- The finger grip on a sewing machine's hinged front shield, which the operator pulls open to rethread.
- Mounts in a 5.5 mm hole in painted steel sheet 1.5 mm thick, 43 mm from the hinge.
- Behind the sheet there is 20 mm of free depth, and the back is reachable when the shield is open.
- The shield's springs resist with only a few newtons at the knob.
- Cloth slides past it all day, so it must have no sharp edge.
- Handled with oily fingers. 300 a year.

A grip for a pull of a few newtons needs a shape that oily fingers can get behind. The head is 15 mm across and 5 mm thick, on a 9 mm neck that holds it 4 mm off the sheet. Fingertips hook under the rim. The outer edge has a 2.5 mm radius and the inner one 1 mm, so passing cloth doesn't snag.

An M5 stud in one piece with the knob goes through the 5.5 mm hole and takes a standard nut behind. It is 7 mm long: 1.5 mm for the sheet, 4.7 mm for the nut and a little over. The thread relief next to the shoulder is 1.6 mm long, about the sheet's thickness, so the nut pulls the neck down tight.

The whole knob is turned from free-cutting steel bar and nickel-plated against rust and handling.

The part in CadQuery (millimetres):

```python
"""Shield knob."""

import cadquery as cq

PITCH = 0.8

# The half section of a thread that points down from a shoulder at z, with its relief.
d, z, length = 5, 0, 7
root, relief = d / 2 - 0.7 * PITCH, 2 * PITCH

result = (
    cq.Workplane("XZ")
    .moveTo(0, z - length)
    .lineTo(root, z - length)
    .lineTo(d / 2, z - length + d / 2 - root)
    .lineTo(d / 2, z - relief)
    .lineTo(root, z - relief)
    .lineTo(root, z)
    .lineTo(4.5, 0)
    .lineTo(4.5, 4)
    .lineTo(7.5 - 1, 4)
    .tangentArcPoint((7.5, 4 + 1), relative=False)
    .lineTo(7.5, 9 - 2.5)
    .tangentArcPoint((7.5 - 2.5, 9), relative=False)
    .lineTo(0, 9)
    .close()
    .revolve(360, (0, 0), (0, 1))
)
```
